- Carries every other piece of a walking toy; 100,000 a year, indoors.
- Datum (mm): floor z 0, centre x 0, nose toward −y.
- Three AAA cells along y at x 0, ±10.6, z 12.9, loaded from below between 0.3 contacts at y −37 and 13.
- Cell cover: tabs 4.6 wide at x ±5.3, front; 2.2 screw at y 19.3.
- Gearbox rests on z 19.5: 2.1 holes at x ±9.5, y 0; 2.2 screws at y −27.3, 37.4, ears at z 29.3.
- Four 2 mm shafts across, y/z −27/21.5 and 20.5/17.5, capped over x 12.6–14 and 17.2–18.9; heads end at x 11.65 and are pushed inward at assembly.
- Body screws 2.2 at x/y/z ±5.5/−33/30 and ±11/40/21.5.
- Upright board 28 × 10 × 1.2: front y −43.7, foot z 8.1.
- Switch: holes 15 apart, y 28, z 11.2; its lever, 3 square, points down through the belly and travels 3 along x.
- Room: ellipse 42 × 48 (half axes), cranks on the shafts from x 19; the legs' forks from x 19.2, their tops rising from z 3.6 to 9.6 beside the front shafts' seats; 110 N from above.

So many seats in one piece, at 100,000 a year, call for injection moulding. ABS holds its size and takes tapping screws.

The mould parts at the belly. Its core forms the cell bay, the screw wells and the cover's recess, so everything below opens downward. Walls are about 1.3 mm, and most ribs and pockets have 0.6° of draft.

The bay's side walls end at x ±17.6, and only the shaft seats reach out to 18.9, 0.1 short of the cranks. Each contact slides up into a T-slot. Notches in the end walls let the two solder tags fold out.

Pressing on the cranks pushes the shafts inward. A cross wall therefore runs from head to head of each pair, 0.05 mm behind them, and backs them.

The posts for body and gearbox are tall, so ribs 1.2 mm thick and 8 mm high tie them together. Two 2 mm pegs locate the gearbox before its screws go in.

The part in CadQuery (millimetres):

```python
"""Chassis."""

import math
import cadquery as cq

SIDES = (1, -1)  # right and left, seen from the front
WALL = 1.3
DRAFT = 1
FINE_DRAFT = 0.6  # ribs, bores and pockets that locate
ROOT_R = 0.4  # at the foot of a boss
SCREW_PILOT = 1.75
SCREW_HOLE = 2.4
SCREW_BOSS = 4.4
SMALL_PILOT = 1.6
SMALL_BOSS = 4.2
SHELL_WALL = 1.5
DOME = (45, 51, 0, 15.5)
BODY_DEPTH = SHELL_WALL + 0.15  # under the shell's outside
BODY_R, BODY_HALF = DOME[0] - BODY_DEPTH, DOME[1] - BODY_DEPTH
WINDOW_TOP = 13.5
BODY_SCREWS = [(5.5, -33, 30), (11, 40, 21.5)]  # x, y, height of the seat
WELL_D, WELL_BORE, WELL_RIM = 7.4, 4.8, 0.8
NOSE_BOARD, NOSE_BOARD_Y, NOSE_BOARD_Z = (28, 10, 1.2), -43.7, 8.1  # its front face and lower edge
BELLY, DECK = 6.2, 19.5
PLATE_Z = BELLY + WALL
CEILING = DECK - 1.2
CHASSIS_HALF = 17.6
BAY_HALF, BAY_Y = CHASSIS_HALF - WALL, (-37, 13)
BAY_FLARE = (CEILING - BELLY) * math.tan(math.radians(FINE_DRAFT))
CELL_PITCH = 10.6
CONTACT_T = 0.3
CONTACT_HALF = 4.6
CONTACT_Z = (9, 17)
TAG_X = -1.6
TAG_NOTCH = (4.4, 15)
DOOR_SCREW_Y, DOOR_CUP, DOOR_CUP_TOP, DOOR_BOSS_TOP = 19.3, 7.2, 9.4, 17
TAB_X, TAB_W, TAB_TOP = CELL_PITCH / 2, 4.6, 8.7
TONGUE_TOP = 8.2
PEG_X, PEG_D, PEG_H = 9.5, 2, 2  # they locate the gearbox
TIE_T, TIE_H = 1.2, 8  # ribs between the screw wells and the gearbox's towers
TAIL_RIB = (43, 5)  # its end and height
SWITCH_Y, SWITCH_Z, SWITCH_HOLES, SWITCH_TRAVEL = 28, 11.2, 15, 3  # SS12F15
AXIS_Z = 31
IDLER_RUN_D = 2.2
OUTER_SEAT = (17.2, 18.9)
EARS, EAR_T = (-27.3, 37.4), 1.7
IDLERS = [(-27, 21.5), (20.5, 17.5)]  # y, z
IDLER_SEAT, IDLER_HEAD, SEAT_HALF, RAMP_TOP = (12.6, 14), (3.4, 0.7), 2.4, 15
IDLER_HEAD_X = (IDLER_SEAT[0] - 0.25 - IDLER_HEAD[1], IDLER_SEAT[0] - 0.25)
THRUST_PLAY = 0.05


def about(middle, half):
    return middle - half, middle + half


def sided(side, span):
    return side * span[0], side * span[1]


def block(x, y, z, draft=FINE_DRAFT, r=0):
    """A rib, wall or pocket over the spans x and y, which narrows by its draft from z[0] to z[1]."""
    plane = cq.Plane(origin=(sum(x) / 2, sum(y) / 2, z[0]), xDir=(1, 0, 0), normal=(0, 0, z[1] - z[0]))
    solid = cq.Workplane(plane).rect(abs(x[1] - x[0]), abs(y[1] - y[0])).extrude(abs(z[1] - z[0]), taper=draft)
    return solid.edges("|Z").fillet(r) if r else solid


def post(x, y, d, z, draft=FINE_DRAFT):
    """A boss or bore of diameter d at z[0], which narrows by its draft toward z[1]."""
    height = abs(z[1] - z[0])
    foot, way = cq.Vector(x, y, z[0]), cq.Vector(0, 0, z[1] - z[0])
    if draft:
        solid = cq.Solid.makeCone(d / 2, d / 2 - height * math.tan(math.radians(draft)), height, foot, way)
    else:
        solid = cq.Solid.makeCylinder(d / 2, height, foot, way)
    return cq.Workplane(obj=solid)


def boss(body, x, y, d, z):
    """A post that blends into the face it stands on."""
    body = body.union(post(x, y, d, z))
    foot = cq.Vector(x, y, z[0])
    root = min(body.edges("%CIRCLE").vals(), key=lambda edge: (edge.arcCenter() - foot).Length)
    return body.newObject([root]).fillet(ROOT_R)


def bore(body, x, y, d, z, draft=0.0, lead_in=0.3):
    """A hole from z[0] to z[1] with a chamfered mouth."""
    mouth = (z[0], z[0] + math.copysign(lead_in + 0.1, z[1] - z[0]))
    return body.cut(post(x, y, d, z, draft)).cut(post(x, y, d + 2 * lead_in, mouth, 45))


def seat(x, y, z, d):
    """The bearing of a cross shaft, over the span x."""
    return cq.Workplane("YZ", origin=(min(x), y, z)).circle(d / 2).extrude(abs(x[1] - x[0]))


def contact_places():
    """x of the middle, y of the wall, which way the cells lie, and the half width: end plates, then link plates."""
    ends = [(side * CELL_PITCH, BAY_Y[side > 0], -side, CONTACT_HALF) for side in SIDES]
    links = [(-side * CELL_PITCH / 2, BAY_Y[side > 0], -side, CONTACT_HALF + CELL_PITCH / 2) for side in SIDES]
    return ends + links


def tab_notch(side):
    """The gap in the bay's front wall for one of the door's tabs."""
    return block(about(side * TAB_X, TAB_W / 2 + 0.2), (BAY_Y[0] - BAY_FLARE - WALL, BAY_Y[0] + 2), (BELLY, TAB_TOP + 0.2), 0)


def tag_notch(side):
    """The gap in the bay's end wall through which an end contact's tag is folded out; its eye then lies 3 clear of all plastic."""
    wall = BAY_Y[side > 0]
    return block(about(side * (CELL_PITCH + TAG_X), TAG_NOTCH[0] / 2), (wall - side * 1.1, wall + side * 2), (DECK + 0.5, TAG_NOTCH[1]))


def fork_ramp(side):
    """Cuts the front idler's rib back toward the belly, so that the rising fork can't catch under it."""
    foot, reach = side * CHASSIS_HALF, side * OUTER_SEAT[1]
    return (
        cq.Workplane("XZ", origin=(0, IDLERS[0][0], 0))
        .polyline([(foot, BELLY), (reach, BELLY), (reach, RAMP_TOP)])
        .close()
        .extrude(SEAT_HALF, both=True)
    )


def make_chassis():
    front, rear = BAY_Y
    flare = BAY_FLARE
    bay_front, bay_rear = front - flare, rear + flare
    tower_top, board_back = AXIS_Z - EAR_T, NOSE_BOARD_Y + NOSE_BOARD[2]
    plate = cq.Workplane("XY", origin=(0, 0, BELLY))
    chassis = (
        plate.ellipse(BODY_R - WALL - 0.1, BODY_HALF - WALL - 0.1)
        .extrude(WALL)
        .intersect(cq.Workplane("XY", origin=(0, 0, BELLY)).rect(2 * CHASSIS_HALF, 2 * BODY_HALF).extrude(WALL))
    )
    chassis = chassis.union(block(about(0, CHASSIS_HALF), (bay_front - WALL, bay_rear + WALL), (PLATE_Z, DECK)))
    for side in SIDES:
        chassis = chassis.union(
            block(sided(side, (CHASSIS_HALF - WALL, CHASSIS_HALF)), (rear, TAIL_RIB[0]), (PLATE_Z, PLATE_Z + TAIL_RIB[1]))
        )  # stiffens the tail
        for (y, z), ground in zip(IDLERS, (DECK, PLATE_Z)):
            chassis = (
                chassis.union(block(sided(side, IDLER_SEAT), about(y, SEAT_HALF), (ground, z)))
                .union(block(sided(side, OUTER_SEAT), about(y, SEAT_HALF), (BELLY, z)))
                .cut(seat(sided(side, (IDLER_SEAT[0], OUTER_SEAT[1])), y, z, IDLER_RUN_D))
            )
        chassis = chassis.union(post(side * PEG_X, 0, PEG_D, (DECK, DECK + PEG_H), draft=3))
        for (x, y, z), ground in zip(BODY_SCREWS, (DECK, PLATE_Z)):
            chassis = boss(chassis, side * x, y, WELL_D, (ground, z + WELL_RIM))
        chassis = boss(chassis, side * SWITCH_HOLES / 2, SWITCH_Y, SMALL_BOSS, (PLATE_Z, SWITCH_Z))
        # the upright board stands on two ledges, between cheeks and back ribs
        edge = NOSE_BOARD[0] / 2 + 0.2
        chassis = (
            chassis.union(block(sided(side, (edge, edge + 1.2)), (NOSE_BOARD_Y, bay_front - 0.5), (PLATE_Z, WINDOW_TOP + 2)))
            .union(block(sided(side, (edge - 1.2, edge + 0.6)), (board_back, bay_front - 0.5), (PLATE_Z, WINDOW_TOP + 1)))
            .union(block(sided(side, (edge - 1.2, edge + 0.6)), (NOSE_BOARD_Y, board_back + 0.5), (PLATE_Z, NOSE_BOARD_Z)))
        )
    chassis = chassis.union(block((-5, 5), (NOSE_BOARD_Y - 0.05 - WALL, NOSE_BOARD_Y - 0.05), (PLATE_Z, WINDOW_TOP)))
    chassis = boss(chassis, 0, EARS[0], SCREW_BOSS + 0.3, (DECK, tower_top))
    chassis = boss(chassis, 0, EARS[1], WELL_D - 0.4, (PLATE_Z, DECK - 0.5))
    chassis = boss(chassis, 0, EARS[1], SCREW_BOSS + 0.3, (DECK - 0.5, tower_top))
    _, y, _ = BODY_SCREWS[0]
    # carries the front wells out to the bay's walls
    chassis = chassis.union(block(about(0, CHASSIS_HALF - 0.4), about(y, TIE_T / 2), (DECK, DECK + TIE_H)))
    # and ties them to the gearbox's tower
    chassis = chassis.union(block(about(0, TIE_T / 2), (y, EARS[0]), (DECK, DECK + TIE_H)))
    x, y, _ = BODY_SCREWS[1]
    # ties the rear wells to the gearbox's tower
    chassis = chassis.union(block(about(0, x), about((y + EARS[1]) / 2, TIE_T / 2), (PLATE_Z, PLATE_Z + TIE_H)))
    chassis = (
        chassis.union(block(about(0, DOOR_CUP / 2 + 0.2 + WALL), (bay_rear + WALL / 2, DOOR_SCREW_Y), (PLATE_Z, TONGUE_TOP + 0.1 + WALL)))
        .union(post(0, DOOR_SCREW_Y, DOOR_CUP + 0.5 + 2 * WALL, (PLATE_Z, DOOR_CUP_TOP + WALL)))
        .union(post(0, DOOR_SCREW_Y, SCREW_BOSS + 0.2, (DOOR_CUP_TOP, DOOR_BOSS_TOP)))
    )
    # a cross wall runs from head to head of each pair of idler shafts, and backs them while their cranks are pressed on
    for (y, z), top in zip(IDLERS, (DECK + TIE_H, DECK - 0.3)):
        chassis = chassis.union(block(about(0, IDLER_HEAD_X[0] - THRUST_PLAY), about(y, WALL / 2), (z - 2, top)))
    y, z = IDLERS[1]
    chassis = chassis.union(block(about(0, IDLER_SEAT[0] + 0.5), about(y, WALL / 2 + 0.1), (PLATE_Z, z - 2)))
    chassis = chassis.cut(block(about(0, 1.5), about(y, WALL), (DECK, DOOR_BOSS_TOP)))  # the battery's lead passes here
    # the bay, with ridges between the cells and a T-slot for each contact
    chassis = chassis.cut(block(about(0, BAY_HALF), (bay_front, bay_rear), (BELLY, CEILING)))
    for side, wall in zip(SIDES, (rear, front)):
        chassis = chassis.union(
            block(about(side * CELL_PITCH / 2, 0.6), (front + 8, rear - 8), (CEILING, CEILING - 2))
        ).union(
            block(about(0, BAY_HALF + 0.5), (wall + side * 0.6, wall - side * 1.55), (CEILING, PLATE_Z))
        )
    for x, wall, way, half in contact_places():
        chassis = chassis.cut(
            block(about(x, half + flare), (wall - way * flare, wall + way * (CONTACT_T + 0.02 + flare)), (BELLY, CONTACT_Z[1]))
        ).cut(
            block(about(x, half - 0.7), (wall + way * 0.1, wall + way * 3), (BELLY, CEILING))
        )
    for side in SIDES:
        chassis = chassis.cut(tag_notch(side)).cut(tab_notch(side)).cut(fork_ramp(side))
        for (x, y, z), ground in zip(BODY_SCREWS, (CEILING - 1, BELLY)):
            chassis = (
                chassis.cut(post(side * x, y, WELL_BORE, (ground, z - WALL)))
                .cut(post(side * x, y, SCREW_BOSS + 0.4, (z + WELL_RIM, z), 10))
                .cut(post(side * x, y, SCREW_HOLE, (z, z - WALL), 0))
            )
        chassis = bore(chassis, side * SWITCH_HOLES / 2, SWITCH_Y, SMALL_PILOT, (SWITCH_Z, BELLY), FINE_DRAFT)
    chassis = chassis.cut(block(about(0, SWITCH_TRAVEL / 2 + 2), about(SWITCH_Y, 2), (BELLY, PLATE_Z), 0, 0.5))
    chassis = chassis.cut(post(0, EARS[1], SCREW_BOSS, (BELLY, DECK - 0.5 - WALL)))
    for y in EARS:
        chassis = bore(chassis, 0, y, SCREW_PILOT + 0.05, (tower_top, DECK + 0.5), FINE_DRAFT)
    chassis = chassis.cut(block(about(0, DOOR_CUP / 2 + 0.1), (rear - 0.1, DOOR_SCREW_Y), (BELLY, TONGUE_TOP + 0.1), 0))
    chassis = chassis.cut(post(0, DOOR_SCREW_Y, DOOR_CUP + 0.5, (BELLY, DOOR_CUP_TOP), DRAFT))
    return bore(chassis, 0, DOOR_SCREW_Y, SCREW_PILOT + 0.05, (DOOR_CUP_TOP, DOOR_BOSS_TOP), FINE_DRAFT)


result = make_chassis()
```
